The tip of a field robot's camera boom is an open tube. This part closes it.

- Tube: aluminium, 60 mm square outside, 2.5 mm wall, square corners, cut square.
- It must keep out rain, dust and insects, and cover the cut edges so that nobody is scratched.
- The tip is the first thing to brush a hedge or a person, so it should be blunt and rounded.
- Nothing stands inside the last 50 mm of the tube. Outside, it may add up to 25 mm to the boom's length.
- It stays on for good, through shaking and sun.
- It must be easy to see.
- Yearly need: 20.

Twenty a year don't pay for a mould, so I print it in PA12, which is tough enough for knocks, and paint it orange against the sun and to be seen.

The head is 64 mm square, 2 mm proud of the tube on each side, so it covers the sawn edge. It is 16 mm thick, with 5 mm corners and a 4 mm radius round its end face.

A plug 20 mm long goes into the tube. At 54.4 mm square in a 55 mm bore it leaves 0.3 mm a side for adhesive, which holds and seals it without screws. The plug is hollow, with 3 mm walls, and the hollow runs on into the head up to 4 mm from the end face. That saves powder and leaves no thick lump to warp.

CAD program (CadQuery, mm):

```python
"""Wing cap."""

import cadquery as cq

WING = 60
WING_WALL = 2.5


def block(x0, x1, y0, y1, z0, z1, radius):
    return (
        cq.Workplane("XY", origin=((x0 + x1) / 2, (y0 + y1) / 2, z0))
        .rect(x1 - x0, y1 - y0)
        .extrude(z1 - z0)
        .edges("|Z")
        .fillet(radius)
    )


half, plug = WING / 2 + 2, WING / 2 - WING_WALL - 0.3
cap = (
    block(-half, half, -half, half, 0, 16, 5)
    .faces(">Z")
    .edges()
    .fillet(4)
    .union(block(-plug, plug, -plug, plug, -20, 0, 2))
    .cut(block(-plug + 3, plug - 3, -plug + 3, plug - 3, -20, 12, 2))
)

result = cap
```
